- Holds a small gear motor upright inside a toy tank's turret. One stands against each flat side of the gearbox, so 6,000 a year.
- Datum: the deck's top, under the output axis; x aft, z up.
- Gearbox: output axis at z = 13.7, with a 5.4 mm stub on both sides. One side has a ring round the stub, 9 mm across and 0.4 mm high. The other has a peg, 4 mm across and 2 mm high, at x = 11. Two 3 mm holes go right through at x = 20.5, 8.75 mm above and below the axis.
- Deck: 3 mm thick, with slots 3.25 mm wide: 8.25 mm long at x = -4 and 12.25 mm long at x = 18.
- Roof: underside at z = 29, 3 mm thick, with a 10.25 mm slot at x = 19.
- Room: x = -21 to 59, and 11 mm out from the gearbox.
- Load: 0.04 N m when the motor stalls.

The gearbox has a ring on one side and a peg on the other. I give the plate holes for both, 9.5 and 4.5 mm, so one part lies flat against either side. Neither hole locates anything; two M3 screws in 3.2 mm holes do that and clamp the motor between the plates.

The body runs from x = -12 to 28 and is 28.75 mm high, 0.25 mm short of the roof, so that the roof can seat on its walls. Two tenons enter the deck and one enters the roof. The lower ones are 8 and 12 mm long, which lets the drive in one way round only. All have 0.5 mm chamfers, since both plates go in together.

Stalled, the motor twists with 40 N mm. Over the 22 mm between the lower tenons that is under 2 N, so 3 mm MDF is ample. It is laser-cut, which puts every hole in true relation to the tenons in one pass.

CAD program (CadQuery, mm):

```python
"""Motor plate. It stands on the deck at y = 0 and reaches into the roof; the gear motor is screwed between two of them."""

import cadquery as cq

BOARD = 3  # MDF, sold with an orange foil on one face
PLAY = 0.25  # of a tab in its slot, filled by glue
TENON_CHAMFER = 0.5
TAB = 10  # length of the tenon into the roof
TURRET_L = 86
TURRET_H = 32
TURRET_FRONT = -24
DRIVE_RISE = 13.7  # of the gear motor's output axis above the deck
PLATE_NOSE = 12
PLATE_TAIL = 28
PLATE_TENONS = ((-4, 8), (18, 12))  # x and length; unlike, so that the drive enters the deck one way round only
PLATE_STUB_HOLE = 9.5  # clears the TT gear motor's ring, so that the plate lies flat on the case
PLATE_PEG_HOLE = 4.5  # for the TT gear motor's locating peg
PLATE_SCREW_HOLE = 3.2
MOUNT_X = 20.5
MOUNT_PITCH = 17.5
PEG_X = 11
TURRET_X = TURRET_FRONT + TURRET_L / 2

plate = (
    cq.Workplane("XY")
    .box(PLATE_NOSE + PLATE_TAIL, TURRET_H - BOARD - PLAY, BOARD, centered=False)
    .translate((-PLATE_NOSE, 0, 0))
)
for x, length in PLATE_TENONS:
    tenon = cq.Workplane("XY").box(length, BOARD, BOARD, centered=(True, False, False))
    plate = plate.union(tenon.translate((x, -BOARD, 0)))
tab = cq.Workplane("XY").box(TAB, TURRET_H, BOARD, centered=(True, False, False))
plate = plate.union(tab.translate((TURRET_X, 0, 0)))

plate = plate.edges("|Z and (<Y or >Y)").chamfer(TENON_CHAMFER)

plate = (
    plate.faces(">Z")
    .workplane(origin=(0, DRIVE_RISE, 0))
    .hole(PLATE_STUB_HOLE)
    .pushPoints([(PEG_X, 0)])
    .hole(PLATE_PEG_HOLE)
    .pushPoints([(MOUNT_X, -MOUNT_PITCH / 2), (MOUNT_X, MOUNT_PITCH / 2)])
    .hole(PLATE_SCREW_HOLE)
)

result = plate
```
